A gripper finger hangs from a round plastic holder, 22 mm across. The base grips the inner half of it; your part grips the outer half and comes off whenever a finger is changed.

Measure from the holder's axis and top face. The base's half ring is 30 mm across and 12 mm high, and its joint face stops 0.25 mm inward of the axis. It has holes for M3 screws at 22.5 mm to either side, 6.5 mm below the top. Lock nuts, 4 mm high and kept from turning, bear on seats 6 mm inward of the axis. The screws are M3x16, put in from outside with a hex key.

The finger loads the holder with about 2 N sideways, 92 mm below its top. Expect damp cleaning and knocks from crates. 300 a year.

The load is small, 2 N × 92 mm = 0.18 N m, so nylon is strong enough. Printing in PA12 powder needs no tool for 300 pieces. The layers run round the holder, so the pull of the clamp stays within them.

The cap is half a ring, 30 mm outside and 12 mm high, with a 4 mm wall. Its joint face stops 0.25 mm short of the axis. With the base's equal set-back that leaves a 0.5 mm gap, which the screws draw shut onto the holder.

The ears are 3.75 mm thick, and their outer faces lie 4 mm outward of the axis. From head to nut seat the grip is then 10 mm, so an M3x16 screw fills the 4 mm nut and shows 2 mm. The screw holes are 3.4 mm. A 1.5 mm fillet joins each ear to the ring, where the screw bends it, and the seat's edges are bevelled by 0.5 mm.

The part in build123d (millimetres):

```python
"""Clamp cap."""

from build123d import *

HOLDER_D = 22
LEAD_IN = 0.5
CLAMP_D, CLAMP_H, CLAMP_GAP = 30, 12, 0.5  # the screws draw the gap shut, which squeezes the holder
EAR_SPAN = 53
EAR_TOP = 2.5
CAP_EAR = 4
EAR_R, EAR_BLEND, SCREW_Y, SCREW_S = 1, 1.5, 22.5, 6.5
M3_CLEAR = 3.4
DOWN = (Align.CENTER, Align.CENTER, Align.MAX)


def clamp_half(side, ear):
    """Half a clamp ring with its two ears: side 1 lies toward the middle of the hand."""
    with BuildPart() as half:
        Cylinder(CLAMP_D / 2, CLAMP_H, align=DOWN)
        with BuildSketch(Plane.YZ):
            with Locations((0, -(EAR_TOP + CLAMP_H) / 2)):
                RectangleRounded(EAR_SPAN, CLAMP_H - EAR_TOP, EAR_R)
        extrude(amount=side * ear)
        split(bisect_by=Plane.YZ.offset(side * CLAMP_GAP / 2), keep=Keep.TOP if side > 0 else Keep.BOTTOM)
        upright = half.edges().filter_by(Axis.Z).filter_by_position(Axis.Y, -CLAMP_D / 2, CLAMP_D / 2)
        fillet(upright.filter_by(lambda e: abs(e.center().X - side * ear) < 0.01), EAR_BLEND)
        with Locations((0, SCREW_Y, -SCREW_S), (0, -SCREW_Y, -SCREW_S)):
            Cylinder(M3_CLEAR / 2, CLAMP_D, rotation=(0, 90, 0), mode=Mode.SUBTRACT)
    return half.part


def clamp_seat():
    radius = HOLDER_D / 2
    with BuildPart() as seat:
        with BuildSketch(Plane.XZ):
            mouth = radius + LEAD_IN
            Polygon((0, -2 * CLAMP_H), (mouth, -2 * CLAMP_H), (mouth, -CLAMP_H), (radius, LEAD_IN - CLAMP_H), (radius, -LEAD_IN), (mouth, 0), (0, 0), align=None)
        revolve(axis=Axis.Z)
    return seat.part


with BuildPart() as cap:
    add(clamp_half(-1, CAP_EAR))
    add(clamp_seat(), mode=Mode.SUBTRACT)

result = cap.part
```
